- The rotating half of a helicopter's swashplate: it slides and tilts on the mast and passes the servos' motion to the blades. 60 a year.
- Datum: centre of the spherical bearing on the mast's axis; z up.
- Inside: that bearing's polymer race, 35 mm across, z -6 to 6. At -20 °C it shrinks loose, and the ball's drag would then pull it downward.
- Outside: a 40 × 52 × 7 ball bearing, z -16.5 to -9.5, whose inner ring must not slip off. The fixed ring round it has a 49 mm bore directly below the bearing, and doesn't turn.
- Links: four ball ends, every 90° at radius 35, each on a radial M3 × 14 bolt. Their collars are 10 mm long.
- Load: 86 N up and down on a link, 19 times a second.

Two bearings have to run true to each other, so both seats are turned in one chucking from 7075. The race goes into a 34.97 mm bore against a lip at the top. A groove below it takes a snap ring, because the press fit alone fails in the cold.

The ball bearing sits on a 40 mm spigot below, against a 43 mm shoulder. A second snap ring holds it. I choose one without lugs: it is about 43 mm across and turns freely inside the fixed ring's 49 mm bore.

The upper flange is milled away to leave four arms, 9 mm wide and 12.5 mm high, ending at radius 30 where the ball collars seat. At 86 N an arm's root sees roughly 5 MPa, which leaves plenty for fatigue. The M3 threads are 7.5 mm deep, and the bolts use 4 mm of them. Rounded roots of 4.5 mm suit the cutter and spread the stress.

The model, in FreeCAD:

```python
"""Turning ring."""

import math
import FreeCAD as App
import Part
from FreeCAD import Vector

PITCH = {3: 0.5, 4: 0.7, 5: 0.8, 6: 1, 8: 1.25}
HORN_R = 35
SWASH_Z = 560
FIXED_Z = 547
BALL_HALF = 5


def polar(radius, angle):
    return radius * math.cos(math.radians(angle)), radius * math.sin(math.radians(angle))


def profile(*corners, edge=0.4):
    """A turned section through corners (diameter, length), up the outside and back down the inside; outer edges are chamfered."""
    points, out = [Vector(d / 2, s, 0) for d, s in corners], []
    for k, here in enumerate(points):
        a, b = points[k - 1] - here, points[(k + 1) % len(points)] - here
        if edge and here.x and abs(a.dot(b)) < 1e-6 and b.cross(a).z > 0 and min(a.Length, b.Length) > 2.2 * edge:
            out += [here + a.normalize() * edge, here + b.normalize() * edge]
        else:
            out.append(here)
    return [(round(p.x, 4), round(p.y, 4)) for p in out]


def turned(section):
    points = [Vector(r, 0, s) for r, s in section]
    face = Part.Face(Part.makePolygon(points + points[:1]))
    return face.revolve(Vector(0, 0, 0), Vector(0, 0, 1), 360)


def drilled(shape, at, way, d, depth):
    return shape.cut(Part.makeCylinder(d / 2, depth, at, way))


def tapped(shape, at, way, d, depth):
    """A blind thread, and its core hole two pitches deeper."""
    shape = drilled(shape, at, way, d, depth)
    return drilled(shape, at, way, d - PITCH[d], depth + 2 * PITCH[d])


def star(radius, reach, width, angles):
    """A disc with straight arms, rounded at their roots."""
    root = 4.5
    y = width / 2 + root
    x = math.sqrt((radius + root) ** 2 - y ** 2)
    lean = math.degrees(math.atan2(y, x))
    step = 360 / len(angles)

    foot = Vector(*polar(radius, lean), 0)
    middle = Vector(x, y, 0) + Vector(*polar(root, (lean - 270) / 2), 0)
    side = Vector(x, width / 2, 0)
    tip = Vector(reach, width / 2, 0)
    low_foot, low_middle, low_side, low_tip = [Vector(p.x, -p.y, 0) for p in (foot, middle, side, tip)]
    between = Vector(*polar(radius, step / 2), 0)
    next_foot = Vector(*polar(radius, step - lean), 0)

    arm = [
        Part.Arc(low_foot, low_middle, low_side).toShape(),
        Part.LineSegment(low_side, low_tip).toShape(),
        Part.LineSegment(low_tip, tip).toShape(),
        Part.LineSegment(tip, side).toShape(),
        Part.Arc(side, middle, foot).toShape(),
        Part.Arc(foot, between, next_foot).toShape(),
    ]
    edges = [e.rotated(Vector(0, 0, 0), Vector(0, 0, 1), angle) for angle in angles for e in arm]
    return Part.Face(Part.Wire(edges))


RING_DROP = FIXED_Z - SWASH_Z
TURNING_RING = profile((34.97, RING_DROP - 8), (40, RING_DROP - 8), (40, RING_DROP + 3.5), (43, RING_DROP + 3.5), (43, -5), (62, -5),
                       (62, 7.5), (32, 7.5), (32, 6), (34.97, 6), edge=0.3)
CLIP_GROOVE = (38.5, RING_DROP - 5.1, RING_DROP - 3.5)  # snap ring WR 40
RACE_GROOVE = (36, -7.6, -6)  # snap ring BR 35 under the spherical bearing

part = turned(TURNING_RING)
for (d, low, high), mouth in ((CLIP_GROOVE, 21), (RACE_GROOVE, 17)):
    part = part.cut(turned([(d / 2, low), (mouth, low), (mouth, high), (d / 2, high)]))

outline = star(22, HORN_R - BALL_HALF, 9, (0, 90, 180, 270))
part = part.common(outline.translated(Vector(0, 0, -30)).extrude(Vector(0, 0, 60)))

for angle in (0, 90, 180, 270):
    part = tapped(part, Vector(*polar(HORN_R - BALL_HALF, angle), 0), Vector(*polar(-1, angle), 0), 3, 7.5)

result = part
Part.show(result)
```
